A vacuum pump stands on a welded cradle slung under a tray seeder's two rails. I need the piece that joins each of the cradle's four corner posts to the rail above, so that the cradle can be unbolted.

Take the bolt's axis as datum. It is an M8 in a 9 mm hole in the rail's flat lower flange, 24 mm behind the rail's outer face. The post is 30 mm square steel tube with a 2 mm wall. Its centre lies 35 mm along the rail from the bolt and 9 mm towards the outer face. Its length can be cut to suit.

Nothing may pass the rail's outer face, because a cabinet lies there. The worst corner carries 250 N down, part of it from the cabinet, with some pump vibration. The air is damp. One shape should serve all four corners; we need 100 a year.

The post stands beside the bolt, so the piece is a flat plate that caps the post and reaches along the flange. I laser-cut it from 5 mm S235, which welds to the tube, and coat it with the cradle.

It measures 64 x 38 mm. Two edges lie flush with the post's outer faces, so nothing passes the rail. The 9 mm hole sits 14 mm from the other two edges.

The load acts 35 mm from the bolt: 250 N x 35 mm = 8.8 N m. Across the hole, 29 mm of plate remains, with a section modulus of 121 mm³, so the stress is 72 MPa. Most of that is steady weight, which leaves room for the vibration.

The plate has no folds or countersinks, so turning it over gives the other hand.

The part in build123d (millimetres):

```python
"""Cradle hanger."""

from build123d import *

CRADLE_X = 400
HANGER_T = 5
HANGER_BOLT = (CRADLE_X - 50, 24)
CUT = Mode.SUBTRACT


def field(x0, x1, y0, y1, r=0, mode=Mode.ADD):
    with Locations(((x0 + x1) / 2, (y0 + y1) / 2)):
        RectangleRounded(x1 - x0, y1 - y0, r, mode=mode) if r else Rectangle(x1 - x0, y1 - y0, mode=mode)


def holes(d, places):
    with Locations(*places):
        Circle(d / 2, mode=CUT)


x0 = -14
x1 = CRADLE_X - HANGER_BOLT[0]
y0 = -HANGER_BOLT[1]
y1 = 14
t = HANGER_T
d = 9
places = [(0, 0)]
r = 2

with BuildPart() as plate:
    with BuildSketch():
        field(x0, x1, y0, y1, r)
        if d:
            holes(d, places)
    extrude(amount=t)

result = plate.part
```
